Design the long bar of a frame that lines the mouth of a cold chamber, between its steel liner and the cabinet's steel face.

- The mouth is 1,000 x 205 mm. Two long and two short bars make the frame.
- The face is 0.8 mm sheet and ends 8 mm outside the mouth.
- The liner is 0.5 mm sheet. Its inner surface is in line with the mouth, and its edge stands 15 mm behind the front of the face.
- Both sheets are bedded in sealant and must end flush with the bar, without a ledge that holds dirt.
- Behind the face, a heating tape starts 14.5 mm outside the mouth.
- Inside it may be -22 °C, outside 30 °C. Heat leak round the whole mouth should stay below 5 W.
- Foam is poured against the back.
- Four bars in each cabinet, 2,000 cabinets: 8,000 a year.

Metal can't bridge this gap: even 0.5 mm stainless steel would leak about 40 W round the mouth. Rigid PVC with 2 mm walls leaks 0.002 x 0.16 x 52 / 0.023 ≈ 0.7 W a metre, or 1.7 W over the 2.4 m.

The section is an angle with two rebates. One is 0.8 mm deep and laps 6 mm behind the face sheet. The other is 0.5 mm deep and laps the liner by 10 mm. Both sheets finish flush, and the laps give the sealant some width. The front leg reaches 14 mm from the mouth, which leaves 0.5 mm to the heating tape. The other leg runs 25 mm back.

Since the section is the same all along, the bar is extruded and sawn. Ends cut at 45 degrees let long and short bars share one profile. Over its outer edge the long bar measures 1,028 mm: the mouth plus 14 mm at each end.

The model, in OpenSCAD:

```openscad
// Long break.

$fn = 96;

T_THIN = 0.5;
T_SKIN = 0.8;
LINER_X = 560;
COVER_X = 440;
BREAK_FACE = 8;
BREAK_DEEP = 15;
BREAK_WALL = 2;
FACE_LAP = 6;
LINER_LAP = 10;
eps = 0.1;

// A frame bar along x: y runs inward from the frame's outer edge, ends cut at 45 degrees.
module mitred(section, length) {
    intersection() {
        rotate([90, 0, 90])
            linear_extrude(length + 2 * eps, center = true)
                polygon(section);
        linear_extrude(2 * length, center = true)
            polygon([
                [-length / 2 - eps, -eps],
                [length / 2 + eps, -eps],
                [0, length / 2]
            ]);
    }
}

BREAK_W = BREAK_FACE + FACE_LAP;
BREAK = LINER_X + COVER_X + 2 * BREAK_W;
BREAK_SECTION = [
    [0, T_SKIN],
    [FACE_LAP, T_SKIN],
    [FACE_LAP, 0],
    [BREAK_W, 0],
    [BREAK_W, BREAK_DEEP],
    [BREAK_W - T_THIN, BREAK_DEEP],
    [BREAK_W - T_THIN, BREAK_DEEP + LINER_LAP],
    [BREAK_W - BREAK_WALL, BREAK_DEEP + LINER_LAP],
    [BREAK_W - BREAK_WALL, BREAK_WALL],
    [0, BREAK_WALL]
];

// one rebate takes the face sheet and one the liner, both flush and bedded in sealant
mitred(BREAK_SECTION, BREAK);
```
